A power lead and a safety rope, each 3.6 mm thick, leave a window cleaning robot side by side through its lid. Design the piece that lines their exit.

Take the floor of the lid's recess as z = 0 and the point midway between the cords as centre. The cords pass at y = ±3.3. The recess is round-ended, 16.4 x 9.8 mm; it is 0.5 deep on its inboard side and runs out to nothing outboard, as the lid falls away. Below it a round-ended hole, 13.4 x 6.8 mm at its mouth and slightly drafted, goes 5.3 mm down before it widens. The long sides lie along y. The lid is ABS, and your part is glued into it.

In a fall the rope comes straight up and turns to run along x, with 350 N in it. That presses on your part with 495 N, at 45 degrees down and outward. It lives outdoors. Make 50,000 a year.

The 495 N splits into 350 N down and 350 N sideways. A soft grommet would let the rope saw at the lid's edge, so this one is rigid PC, injection moulded. Sunlight makes plain PC brittle, so the grade must be UV-stabilised.

The rope bears on the outboard side of one bead, so neither load spreads evenly. The flange, 16 x 9.4 mm, has about 50 mm² of recess floor under it, but the quarter nearest the rope may take all the down load, at 350 / 12.5 = 28 MPa. The shank is 13.3 mm wide and fills the hole's 5.3 mm depth. The side load averages 350 / (13.3 x 5.3) = 5 MPa there, but it acts 3.85 mm above the shank's mid-depth and 3.3 mm off its centre. Its peak is about 5 x (1 + 6 x 3.85 / 5.3 + 6 x 3.3 / 13.3) = 34 MPa. The lid's ABS yields at about 40 MPa, so it holds with little to spare.

Each cord has a 4 mm bore, ringed by a bead of 1.1 mm radius. The two beads merge in the middle, and a larger radius would soon outgrow the flange. The bead is still tight for a 3.6 mm rope, so the loaded turn needs a test, with the part glued into a real lid. The bores widen downward by 1 degree, and the mould parts under the flange.

The part in CadQuery (millimetres):

```python
"""Cord grommet. Rigid: in a fall the rope turns over its bead, and its shank spreads that on the lid."""

import math
import cadquery as cq

DRAFT = 0.6
LEAD_IN = 0.3
GROMMET_SEAT = 63.8
GROMMET_FOOT = 58.5
GROMMET = (16, 9.4)
GROMMET_RING = 1.1  # radius of the bead round each cord
CORD_D = 3.6
CORD_PITCH = 6.6


def lean(height, taper=DRAFT):
    return height * math.tan(math.radians(taper))


def discs(diameter, at, z0, z1, taper=0):
    """Round prisms from z0 up to z1; a taper narrows them toward z1."""
    plane = cq.Workplane("XY", origin=(0, 0, z0))
    return plane.pushPoints(at).circle(diameter / 2).extrude(z1 - z0, taper=taper)


def grommet_plan(grow=0):
    return cq.Workplane("XY").slot2D(GROMMET[0] + 2 * grow, GROMMET[1] + 2 * grow, 90)


cords, bore, foot = [(0, -CORD_PITCH / 2), (0, CORD_PITCH / 2)], CORD_D + 0.4, GROMMET_FOOT - GROMMET_SEAT
ring = bore / 2 + GROMMET_RING - 0.05

shank = grommet_plan(-1.35).extrude(foot, taper=DRAFT).faces("<Z").edges().chamfer(LEAD_IN)
grommet = (
    grommet_plan()
    .extrude(1.2)
    .faces(">Z")
    .edges()
    .chamfer(0.3)
    .union(shank)
    .cut(discs(2 * ring, cords, GROMMET_RING - 0.1, 1.2))
)
for x, y in cords:
    bead = cq.Solid.makeTorus(ring, GROMMET_RING, cq.Vector(x, y, GROMMET_RING + 0.1), cq.Vector(0, 0, 1))
    grommet = grommet.union(cq.Workplane(obj=bead))

result = (
    grommet
    .cut(discs(bore, cords, 0, 2 * GROMMET_RING))
    .cut(discs(bore - 2 * lean(foot, 1), cords, foot, 0, 1))
)
```
